- Carries torque from a gearmotor to a wheel rim. A separate bearing takes the weight.
- Datum: the gearbox's front face, distances outward along the shaft.
- Shaft: 8 mm, ending at 20, with a flat 1 mm deep over the last 15.
- Screw heads in front of the gearbox reach 4.7.
- The rim's web lies from 9.5 to 13.5. It has an 18.03 mm centre bore and four M3 clearance holes on a 26 mm circle, with screws coming from outside.
- The tyre's flank is at 16.
- Torque: 1.5 N m steady, 4.5 N m at stall.
- The hub is on the rim before the wheel goes on. It must be locked to the shaft last, wherever the bearing has stopped the wheel, and be released without taking the tyre off.

Locking last means that the hub must slide on the shaft and be clamped from outside the tyre. So a boss runs out through the web, with an M4 set screw centred at 18 mm. The screw's hole starts just where the tyre's flank ends, and the screw bears on the shaft's flat.

The flange is 33 mm across and 4 mm thick. It fits between screw heads and web with 0.8 mm to spare. Four M3 threads in it share the stall torque: 4.5 / 0.013 / 4 = 87 N each.

The boss is 18 mm for the rim's bore, which centres it. It leaves 5 mm of wall round the shaft, enough thread for the set screw in 6061-T6. The bore is reamed to 8.02 mm in the same chucking as the boss is turned, so the two run true. At stall the shaft's surface carries 4.5 / 0.004 = 1,125 N, and the set screw's hold against that has to be tested.

The part in FreeCAD (millimetres):

```python
"""Wheel hub: z = 0 is the flange's face toward the gearbox, 5.5 mm out from the gearbox's front face; z runs outward."""

import FreeCAD as App
import Part
from FreeCAD import Vector
from math import cos, radians, sin

SHAFT_D = 8
HUB_D = 33
HUB_T = 4
HUB_BOSS = 18
HUB_L = 16.5
HUB_PCD = 26
HUB_SET = 12.5
HUB_BORE = SHAFT_D + 0.02


def ring(diameter, count=4, start=45):
    """Points on a pitch circle."""
    angles = [radians(start + 360 * k / count) for k in range(count)]
    return [Vector(diameter / 2 * cos(a), diameter / 2 * sin(a), 0) for a in angles]


def make_wheel_hub():
    flange = Part.makeCylinder(HUB_D / 2, HUB_T)
    boss = Part.makeCylinder(HUB_BOSS / 2, HUB_L)
    hub = flange.fuse(boss).removeSplitter()
    hub = hub.makeChamfer(0.5, [e for e in hub.Edges if e.BoundBox.ZMin > HUB_L - 0.01])

    bore_r = HUB_BORE / 2
    cuts = [
        Part.makeCylinder(bore_r, HUB_L),
        Part.makeCone(bore_r + 0.3, bore_r, 0.3),
        Part.makeCone(bore_r, bore_r + 0.3, 0.3, Vector(0, 0, HUB_L - 0.3)),
    ]
    for p in ring(HUB_PCD):
        cuts.append(Part.makeCylinder(3 / 2, HUB_T, p))  # M3
    # M4 set screw on the shaft's flat, outside the rim
    cuts.append(Part.makeCylinder(4 / 2, HUB_BOSS, Vector(0, 0, HUB_SET), Vector(1, 0, 0)))
    for c in cuts:
        hub = hub.cut(c)
    return hub.removeSplitter()


result = make_wheel_hub()
Part.show(result)
```
